A safety scanner sits in each end of our mobile robot, in a bolted holder. The holder needs a firm, level seat in the base's welded frame: two per robot, 400 a year, one design for both ends.

Take the seat's top face under the scanner's axis as datum, x pointing out of the robot. Steel webs stand on both sides, inner faces at y ±92. A steel end plate closes the front, its inner face at x 25 and its top edge at z 0.

The holder lies flat from x −78 to 40, y ±54. Two M6 screws come from above at x −66, y ±35; there is no room to hold nuts. Scanner and holder weigh 1.2 kg.

Cables drop behind x −115. At one end a loudspeaker's cone reaches up to z −11 below the seat.

One flat plate can close the box between two webs and an end plate, and be welded along three edges. It is laser-cut from 8 mm S235, like steel to like steel.

The thickness comes from the screws and the loudspeaker. Eight millimetres gives an M6 thread eight full turns, so no nuts are needed underneath, and it leaves 3 mm over the cone. The 1.2 kg load would allow much less.

The plate is 184 mm wide, to fill the space between the webs, and 105 mm long. It runs from the end plate back to x −80, which is 2 mm behind the holder and 35 mm short of the cables.

Its top lies flush with the end plate's edge, so the holder can reach over both. A weld bead under the holder would tilt it, so the front edge is welded from above only between y 60 and the web on each side, 32 mm long; the seam between these two welds stays bare. It is symmetrical about its centre line and fits either end.

CAD program (build123d, mm):

```python
"""Scanner shelf. Between the webs of either end. Origin: its top face, under the scanner's axis."""

from build123d import *

FRONT_X = 475  # from the robot's drive axle to the flat front end of its base
WEB_T, WEB_Y = 8, 96
CHARGE_X = 440
SCANNER_BACK = 60
CRADLE_SCREW = 66
CRADLE_HOLES = 70
SCANNER_SHELF_L = 105
CUT = Mode.SUBTRACT
NEAR, FAR = -1, 1
SIDES = {NEAR: "near", FAR: "far"}


def both(*values):
    return [s * v for v in values for s in SIDES]


def holes(d, points):
    with Locations(*points):
        Circle(d / 2, mode=CUT)


def panel(x0, y0, x1, y1, corner=0, mode=Mode.ADD):
    with Locations(((x0 + x1) / 2, (y0 + y1) / 2)):
        if corner:
            RectangleRounded(abs(x1 - x0), abs(y1 - y0), corner, mode=mode)
        else:
            Rectangle(abs(x1 - x0), abs(y1 - y0), mode=mode)


front = CHARGE_X - FRONT_X + SCANNER_BACK
with BuildPart() as plate:
    with BuildSketch():
        panel(front - SCANNER_SHELF_L, WEB_T / 2 - WEB_Y, front, WEB_Y - WEB_T / 2)
        holes(6, [(-CRADLE_SCREW, y) for y in both(CRADLE_HOLES / 2)])
    extrude(amount=-WEB_T)

result = plate.part
```
